Inside a pool robot the filter bag wraps round the drives from below, and suction pulls it inward with up to 7 kPa. Something must keep the cloth off the machinery yet let 20 m³/h through to an outlet 67 across. It comes out for service without tools. One a robot, 3,000 a year.

Zero is the drives' flat underside, on the robot's centre; x runs lengthwise, z up.
- Two drive housings reach from x = 39 to 186 either way. They are 70 wide below, with brims 104 wide at z = 74 to 81. Their round noses, 32 across, run on through the end walls at z = 25.
- Lugs on the brims stand out to y = ±54.3, 8 wide, at x = ±74.25 and ±156.75. They slope below and are flat on top, at z = 81.
- A round pump can, 77 across, hangs in the middle down to z = -6.
- End walls stand at x = ±192.
- The cloth lies at y = ±57.5 and z = -17.5.

The job is a smooth cradle, mostly holes, that springs over lugs. Polypropylene bends without cracking and bears dilute chlorine, and moulding gives all the windows at once.

It is a trough 376 long and 110 wide at its foot, with walls of 2.4, open at the top and the ends. Its lower corners are rounded to 38 so that they don't chafe the cloth. The last 6 at each end is 1.2 thicker.

Windows, mostly 9.5 square and 16.5 apart along the trough, leave bars of 7 between their columns. Together they open about 340 cm², nearly ten times the outlet, so the cage hardly slows the flow. Slides form the side windows, the core the inside.

The sides spread by 0.8 over the lugs, and eight windows of the top row then hang on them. Four saddles on the floor meet the drives' undersides, so the cage can't rattle upward. Under suction the sides can bend in by about 1.5 before they rest on the brims.

CAD program (FreeCAD, mm):

```python
"""Motor cage. Keeps the bag off the drives and the pump. Its top windows snap over the lugs on the drives' brims.

The drives' underside, the brief's zero, lies at z = 74 here (TUB_Z0); x and y are the brief's.
"""

import math
import FreeCAD as App
import Part
from FreeCAD import Vector

FINE = math.tan(math.radians(0.55))  # draft of the sides and the saddles
TUB_Z0 = 74
BRIM_Y = 52
CAGE_X, CAGE_Y, CAGE_Z0, CAGE_Z1, CAGE_CORNER, CAGE_T = 188, 55, 58, 164, 38, 2.4
MESH = 16.5
MESH_HOLE = 9.5
MESH_COLUMNS = 22
MESH_ROWS_Y, MESH_ROWS_Z = (8, 24, 38.5), (77, 91, 106, 121, 136, 150.4)


def block(x0, x1, y0, y1, z0, z1):
    return Part.makeBox(x1 - x0, y1 - y0, z1 - z0, Vector(x0, y0, z0))


def pad(x0, x1, y0, y1, z0, z1, grow=0):
    """A rectangle at z0, drawn to z1 with draft: each side moves out by grow for each mm."""
    wires = []
    for z, more in ((z0, 0), (z1, grow * abs(z1 - z0))):
        points = [
            Vector(x0 - more, y0 - more, z),
            Vector(x1 + more, y0 - more, z),
            Vector(x1 + more, y1 + more, z),
            Vector(x0 - more, y1 + more, z),
        ]
        wires.append(Part.makePolygon(points + points[:1]))
    return Part.makeLoft(wires, True, True)


def polar(r, degrees):
    return r * math.cos(math.radians(degrees)), r * math.sin(math.radians(degrees))


def both_ends(shapes):
    """The shapes, and their copies half a turn about z."""
    return [*shapes, *(s.rotated(Vector(0, 0, 0), Vector(0, 0, 1), 180) for s in shapes)]


def trough(inset, x0, x1, top=CAGE_Z1):
    """The cage's U, so far inside its skin: its round blends into the drafted sides."""
    y, z, r = CAGE_Y - inset, CAGE_Z0 + inset, CAGE_CORNER - inset
    rim = Vector(x0, y + FINE * (top - z), top)
    corner = [Vector(x0, y - r + u * (1 + FINE), z + r + v) for u, v in (polar(r, -90 + 7.5 * k) for k in range(13))]
    curve = Part.BSplineCurve()
    curve.interpolate(Points=corner, InitialTangent=Vector(0, 1, 0), FinalTangent=Vector(0, FINE, 1))
    bend = curve.toShape()
    side = Part.makeLine(corner[-1], rim)
    bend_2, side_2 = (e.mirror(Vector(0, 0, 0), Vector(0, 1, 0)) for e in (bend, side))
    bottom = Part.makeLine(Vector(x0, -corner[0].y, corner[0].z), corner[0])
    lid = Part.makeLine(rim, Vector(x0, -rim.y, top))
    u = Part.Face(Part.Wire([bottom, bend, side, lid, side_2, bend_2]))
    return u.extrude(Vector(x1 - x0, 0, 0))


def mesh_columns():
    return [MESH * (k - (MESH_COLUMNS - 1) / 2) for k in range(MESH_COLUMNS)]


def cage_side_holes():
    """The windows in the cage's +y side."""
    holes, h = [], MESH_HOLE / 2
    for z in MESH_ROWS_Z:
        start = BRIM_Y - 2 if z > CAGE_Z0 + CAGE_CORNER else 36
        holes += [block(x - h, x + h, start, CAGE_Y + 5, z - h, z + h) for x in mesh_columns()]
    return holes


h = MESH_HOLE / 2
floor = [block(x - h, x + h, s * y - w, s * y + w, CAGE_Z0 - 1, CAGE_Z0 + 14) for x in mesh_columns() for y, w in zip(MESH_ROWS_Y, (h, h, h - 1.5)) for s in (-1, 1)]
saddles = [pad(x - 1, x + 1, -18, 18, CAGE_Z0 + 1, TUB_Z0, grow=-FINE) for x in (4 * MESH, 10 * MESH)]
cage = trough(0, -CAGE_X, CAGE_X).multiFuse(both_ends([trough(-1.2, CAGE_X - 6, CAGE_X)])).removeSplitter()
cage = cage.cut(trough(CAGE_T, -CAGE_X - 1, CAGE_X + 1, CAGE_Z1 + 1))
cage = cage.cut(floor + both_ends(cage_side_holes()))
cage = cage.multiFuse(both_ends(saddles))

result = cage
Part.show(result)
```
